- Hub of the pawl that catches a film carriage if its lift chain breaks. The pawl is 10 mm thick and permanently fixed to the hub.
- It swings 10 degrees on a fixed shoulder screw, 12 mm in diameter, between two steel cheeks 64 mm apart.
- Datum: midway between the cheeks. The pawl's middle plane lies 6 mm to one side.
- The pawl's tip, 79 mm from the pivot, must meet a rack only 6 mm thick, so it may not wander sideways.
- Load on the pivot: 2 kN at the lift motor's peak, and a shock if the carriage drops onto the rack.
- It moves only when the chain fails or is slackened, perhaps after years, and must still swing freely under a light spring.
- 300 a year.

Length is what keeps the tip on the rack. A bare 10 mm pawl could slide along the screw and miss the rack. A hub that fills the gap between the cheeks stops that, and with 0.2 mm of play on the screw its tip can tilt aside by only 79 x 0.2/63 = 0.25 mm. I make it 63 mm long, which leaves 1 mm in all so that it never binds.

The bore is 12.2 mm, loose on purpose: a catch that seizes is worse than one that rattles. Pressure is low, 2000/(12 x 63) = 2.6 MPa, so it needs no bush.

The outside is 20 mm. That leaves a 3.9 mm wall, enough to weld the pawl to. S235 welds easily and is strong enough for this pressure; the shock of a real catch has to be tested. The hub is turned and drilled from bar, with 0.5 mm chamfers at both ends. A loose bore alone won't keep the catch free for years: the weld pulls it in, and bare steel can rust onto the screw. So after welding the 12.2 mm drill goes through once more, hub and pawl are zinc-plated together, and the bore is greased when the screw goes in.

CAD program (CadQuery, mm):

```python
"""Catch boss, the pawl's hub. z = 0 is one end; the datum midway between the cheeks lies at z = 31.5."""

import cadquery as cq

LEAD_IN = 0.5
TROLLEY_Y = 32
CATCH_PIVOT_D = 12
CATCH_BOSS_D = 20

CATCH_BOSS_L = 2 * TROLLEY_Y - 1
outside = CATCH_BOSS_D
bore = CATCH_PIVOT_D + 0.2
length = CATCH_BOSS_L
edge = LEAD_IN

result = (
    cq.Workplane("XY")
    .circle(outside / 2)
    .circle(bore / 2)
    .extrude(length)
    .edges("%CIRCLE")
    .chamfer(edge)
)
```
